One side wall of a shaking parts tray opens to let leftovers out. This is that wall.

Datum: the pivot axis is y = z = 0, with +y toward the tray; x runs from the front pivot lug.
- Lugs at x = 0 and 320 carry 5 mm shoulder screws.
- The floor's edge is at y = 8, its top at z = −34.2. A ledge lies 4 mm below that top and falls away outward. Shut, the wall rests against the floor's edge.
- Return springs of 21 N hook on at x = −9.5 and 329.5, y = −13, above the pivot.
- A 10 mm roller at x = 355.5 to 367.5, y = −17, lifts with up to 24 N and opens the wall by 38°.
- A fixed panel stands at x = 362.5.
- A stiffening rib is held by M3 studs at x = 34, 160 and 286, z = −15.
- No part may slip under it.
- 100 a year.

Parts rub on this wall and it moves with the tray, so it is one light sheet: 304 stainless, 1.52 mm, laser-cut, folded and passivated.

The ends fold outward into ears with 5.3 mm pivot holes, 0.7 mm clear of the lugs. The lower edge hangs 2.8 mm below the floor's top, so it closes on the floor's edge, and stays 1.2 mm above the ledge. Below the ears the sheet runs on to x = 0.7 and 319.3, parted from each ear's bend by a 0.5 mm slit. If it ended beside the bends, it would stop 3.9 mm short of each lug, and small parts could slip out through a hole 3.9 mm wide and 8.2 mm high.

The top folds outward into a lip with a finger at each end. Each finger has two 4.2 mm holes with a 1.7 mm bridge between them, and the spring's hook goes round that bridge.

The rear finger runs on to x = 360.5, over the roller and 2 mm short of the panel. At its root it is about 18.5 mm wide: 24 N × 43 mm / (18.5 × 1.52² / 6) = 145 MPa, below the 205 MPa yield.

Three 3 mm holes take the rib's studs.

CAD program (CadQuery, mm):

```python
"""Flap near."""

import cadquery as cq

BOTH = (-1, 1)
G16 = 1.52
PLATE_6 = 6.35
FEEDER_LENGTH = 505
FEEDER_X = FEEDER_LENGTH / 2
CARRIER_Z = 175.5
CARRIER_TOP = CARRIER_Z + PLATE_6
TRAY_LENGTH = 320
TRAY_HALF = 120
REAR_BAR = (19.05, 38.1)
TRAY_FRONT, TRAY_REAR = FEEDER_X - TRAY_LENGTH / 2, FEEDER_X + TRAY_LENGTH / 2
REAR_BAR_X = TRAY_REAR + REAR_BAR[0] / 2
WALL_SCREW_OUT = REAR_BAR[0] / 2
PIVOT_Y = 128
PIVOT_Z = 220
PIVOT_BORE = 5.3
FLAP_LIP = 6
FLAP_GAP = 0.7
FLAP_T = G16
FLAP_RIB_Z = -15
FLAP_RIB_STUDS = [FEEDER_X + k * 126 for k in (-1, 0, 1)]
FLAP_SPRING_X = (TRAY_FRONT - WALL_SCREW_OUT, REAR_BAR_X)
FLAP_SPRING_ARM = 13
HOOK_HOLE_D = 4.2
HOOK_BRIDGE = 1.7
SHROUD_X = 455


def make_flap_near():
    """Drawn shut, about its pivot, with the front lug at x = 92.5; a spring pulls on each finger of its lip, and the roller lifts the rear one."""
    y, x0, x1, t, reach, tip = PIVOT_Y - TRAY_HALF, TRAY_FRONT + FLAP_GAP, TRAY_REAR - FLAP_GAP, FLAP_T, -34, SHROUD_X - 2
    low, top = CARRIER_TOP + 1.2 - PIVOT_Z, FLAP_LIP + t

    ears = (
        cq.Workplane("XY", origin=(0, 0, -26))
        .polyline([(x1, -7), (x1, y), (x0, y), (x0, -7), (x0 + t, -7), (x0 + t, y - t), (x1 - t, y - t), (x1 - t, -7)])
        .close()
        .extrude(FLAP_LIP - t - 0.2 + 26)
        .edges("|Z").edges(">>Y[-2]").fillet(t)
        .edges("|Z and >Y").fillet(2 * t)
    )
    lip = (
        cq.Workplane("YZ", origin=(x0 + 2 * t + 0.2, 0, 0))
        .polyline([(y, low), (y, top), (-3, top), (-3, top - t), (y - t, top - t), (y - t, low)])
        .close()
        .extrude(x1 - x0 - 4 * t - 0.4)
        .edges(cq.selectors.NearestToPointSelector(((x0 + x1) / 2, y - t, top - t))).fillet(t)
        .edges("|X and >Y and >Z").fillet(2 * t)
    )
    # shuts the corners below the ears, with a slit of 0.5 under their bends
    skirt = cq.Workplane("XY", origin=(x0, y - t, low)).box(x1 - x0, t, -26.5 - low, centered=False)

    front_finger = (
        cq.Workplane("XY", origin=(0, 0, FLAP_LIP))
        .polyline([(x0 + 4, -2), (x0 + 4, -8), (x0 - 20, -8), (x0 - 20, reach), (x0 - 4, reach), (x0 + 32, -2)])
        .close()
        .extrude(t)
    )
    rear_finger = (
        cq.Workplane("XY", origin=(0, 0, FLAP_LIP))
        .polyline([(x1 - 4, -2), (x1 - 44, -2), (x1 - 16, -24), (tip - 16, reach), (tip, reach), (tip, -8), (x1 - 4, -8)])
        .close()
        .extrude(t)
    )

    pivot = cq.Workplane("YZ", origin=(x0, 0, 0)).circle(PIVOT_BORE / 2).extrude(x1 - x0)
    hooks = (
        cq.Workplane("XY", origin=(0, 0, FLAP_LIP))
        .pushPoints([(x + k * (HOOK_HOLE_D + HOOK_BRIDGE) / 2, -FLAP_SPRING_ARM) for x in FLAP_SPRING_X for k in BOTH])
        .circle(HOOK_HOLE_D / 2)
        .extrude(t)
    )
    # for clinch studs
    studs = (
        cq.Workplane("XZ", origin=(0, y, 0))
        .pushPoints([(x, FLAP_RIB_Z) for x in FLAP_RIB_STUDS])
        .circle(3 / 2)
        .extrude(t)
    )

    return (
        ears.union(lip).union(skirt).union(front_finger).union(rear_finger)
        .cut(pivot).cut(hooks).cut(studs)
    )


result = make_flap_near()
```
